- Lower front shell of a survey drone's body. It carries a 0.5 kg camera turret; 100 a year.
- Datum: the turret's vertical pan axis, at the level of the cover's seam; y aft, z up.
- Turret: four rubber isolators with M3 studs at x ±54, y ±20, undersides at z −6.5. Its neck, 86 across, turns and sways in the floor.
- Lift-off cover: rests at z 0, located by lips that reach 4 mm down inside this shell's side walls. Two 8 × 3 magnets at x ±17, y −117 hold its front, and a latch in the body holds its rear.
- Body: meets this shell at y 98, where it is 184 wide outside and reaches down to z −44. Its wall there is 1.4.
- Receiver deck: 56 × 46, centred at y −80, underside at z −9.
- Gimbal controller: 34 × 30, centred at y 68, underside at z −34.
- A hard landing gives 20 g, or about 100 N on the isolators. Cooling air must enter here. Dust and showers.

The turret, cover, deck and controller all need supports at different heights, so I sinter the shell and its supports in one piece of PA12 and paint it. At 100 a year no mould is needed.

The plain wall is 1.4 mm. At the rear joint it thickens to 3.2, and a lap runs 8 mm into the body with a 0.15 mm bond gap.

Four 9 mm posts carry the isolators, about 25 N each in a hard landing. Each has a 4 mm bore, 7 deep, for a heat-set M3 insert.

The neck passes a 92 mm well. That leaves 3 mm all round for sway and for the cooling air, and a 2 mm collar stiffens the cut edge.

Magnet bosses have pockets 8.3 across and 3 deep, so the magnets finish flush with the seam. Pairs of narrow ribs bear the deck and the controller.

The model, in FreeCAD:

```python
"""Pod nose. The tub under the cover, with the camera's well.

The brief's datum lies at (0, -142, -52) here; the axes point the same way.
"""

import math
import FreeCAD as App
import Part
from FreeCAD import Vector

GLUE = 0.15
PLY = 3
POD_ROWS = [(-281, 3, -53, -47, -50, 2, 2), (-279, 14, -59, -40, -50, 2, 2), (-269, 31, -67, -31, -49, 2, 2.2), (-247, 48, -73, -19, -47, 2, 2.4),
            (-200, 68, -80, -2, -44, 2.1, 2.7), (-143, 83, -85, 15, -40, 2.2, 2.8), (-60, 92, -94, 29, -34, 2.4, 2.7), (10, 92, -101, 32, -31, 2.5, 2.7),
            (90, 89, -105, 30, -31, 2.5, 2.7), (170, 79, -104, 20, -36, 2.4, 2.7), (240, 62, -99, 2, -45, 2.3, 2.5), (298, 43, -92, -17, -53, 2.1, 2.2),
            (335, 30, -85, -27, -56, 2, 2)]
POD_WALL, POD_RIM = 1.4, 3.2  # plain wall; wall at the rear joint
POD_SPLIT = -44
COVER_Z = -52
MAGNETS, MAGNET_D, MAGNET_T = [(-17, -259), (17, -259)], 8, 3
NOSE_DECK_AT = (0, -222, -58)
GIMBAL_BOARD_AT = (0, -74, -86)
BALL_Y = -142
BALL_Z = -118
NECK_D = 86
NECK_TOP = 53.5
PAN_MOTOR = (40, 14, 12.8, 20, 26)
ISOLATORS = [(x, y) for x in (-54, 54) for y in (-20, 20)]
ISOLATOR_H = 8


def block(x0, x1, y0, y1, z0, z1):
    return Part.makeBox(x1 - x0, y1 - y0, z1 - z0, Vector(x0, y0, z0))


def rod(start, end, d):
    run = Vector(*end) - Vector(*start)
    return Part.makeCylinder(d / 2, run.Length, Vector(*start), run)


def slab_y(y0, y1):
    return block(-600, 600, y0, y1, -300, 400)


def eased(rows, count):
    """Rows at even steps, on curves that pass through the given ones and never overshoot them."""
    steps = [math.hypot(b[0] - a[0], max(abs(v - u) for u, v in zip(a[1:4], b[1:4]))) for a, b in zip(rows, rows[1:])]
    rates = [[(v - u) / h for u, v in zip(a, b)] for a, b, h in zip(rows, rows[1:], steps)]
    slopes = [rates[0], *([2 * p * q / (p + q) if p * q > 0 else 0 for p, q in zip(a, b)] for a, b in zip(rates, rates[1:])), rates[-1]]
    out = []
    for i in range(count):
        s, k = i * sum(steps) / (count - 1), 0
        while k < len(steps) - 1 and s > steps[k]:
            s, k = s - steps[k], k + 1
        t, h = s / steps[k], steps[k]
        out.append([(1 + 2 * t) * (1 - t) ** 2 * a + t * (1 - t) ** 2 * h * p + t * t * (3 - 2 * t) * b + t * t * (t - 1) * h * q
                    for a, b, p, q in zip(rows[k], rows[k + 1], slopes[k], slopes[k + 1])])
    return out


def hoop(y, half, bottom, top, mid, above, below):
    """A body's section across y: a superellipse, fuller or leaner above and below its widest line."""
    points = []
    for k in range(24):
        c, s = math.sin(k * math.tau / 24), -math.cos(k * math.tau / 24)
        n, high = (above, top - mid) if s > 0 else (below, mid - bottom)
        r = (abs(c) ** n + abs(s) ** n) ** (-1 / n)
        points.append(Vector(half * c * r, y, mid + high * s * r))
    curve = Part.BSplineCurve()
    curve.interpolate(Points=points, PeriodicFlag=True, Parameters=[float(k) for k in range(25)])
    return Part.Wire([curve.toShape()])


def hull(rows, count, wall=0.0):
    """A smooth body along y; with wall, the room inside it, which is open at the rear."""
    rows = eased(rows, count)
    if wall:
        inner = []
        for a, row, b in zip(rows[:1] + rows, rows, rows[1:] + rows[-1:]):
            lean = [math.atan2(b[i] - a[i], b[0] - a[0]) for i in (1, 2, 3)]
            y, half, bottom, top = row[:4]
            shift = wall * math.sin(lean[0])
            inset = [(wall - shift * math.sin(way * angle)) / math.cos(angle) for way, angle in zip((1, -1, 1), lean)]
            inner.append((y + shift, half - inset[0], bottom + inset[1], top - inset[2], *row[4:]))
        rows = inner[:-1] + [(rows[-1][0] + 1, *inner[-1][1:])]
    return Part.makeLoft([hoop(*row) for row in rows], True, False, False, 8)


def pod(wall=0.0):
    return hull(POD_ROWS, 44, wall)


def isolator_top():
    return BALL_Z + NECK_TOP + PAN_MOTOR[1]


post_top = isolator_top() - ISOLATOR_H
x, y, z = NOSE_DECK_AT
kept = [*(rod((px, BALL_Y + py, -100), (px, BALL_Y + py, post_top), 9) for px, py in ISOLATORS),
        *(rod((mx, my, -80), (mx, my, COVER_Z + 1), MAGNET_D + 3) for mx, my in MAGNETS),
        *(block(rx - 1, rx + 1, y - 20, y + 20, -100, z - PLY) for rx in (-20, 20)),  # bearers of the nose deck
        *(block(rx - 1.5, rx + 1.5, GIMBAL_BOARD_AT[1] - 14, GIMBAL_BOARD_AT[1] + 14, -100, GIMBAL_BOARD_AT[2]) for rx in (-12, 12)),
        rod((0, BALL_Y, -100), (0, BALL_Y, -76), NECK_D + 10),  # collar of the well
        slab_y(POD_SPLIT - 8, POD_SPLIT + 1)]
lower = block(-120, 120, -300, POD_SPLIT - GLUE, -120, COVER_Z)

nose = pod().common(lower)
nose = nose.cut(pod(POD_WALL).cut(kept))
nose = nose.fuse(pod(POD_WALL + GLUE).common(block(-120, 120, POD_SPLIT - 2, POD_SPLIT + 8, -120, COVER_Z - 8)))  # lap into the body
nose = nose.cut(pod(POD_RIM).common(slab_y(POD_SPLIT - 9, POD_SPLIT + 9)))
nose = nose.cut(rod((0, BALL_Y, -100), (0, BALL_Y, -70), NECK_D + 6))  # cooling air comes in round the turret's neck
nose = nose.cut([rod((px, BALL_Y + py, post_top - 7), (px, BALL_Y + py, post_top), 4) for px, py in ISOLATORS])
nose = nose.cut([rod((mx, my, COVER_Z - MAGNET_T), (mx, my, COVER_Z), MAGNET_D + 2 * GLUE) for mx, my in MAGNETS])

result = nose
Part.show(result)
```
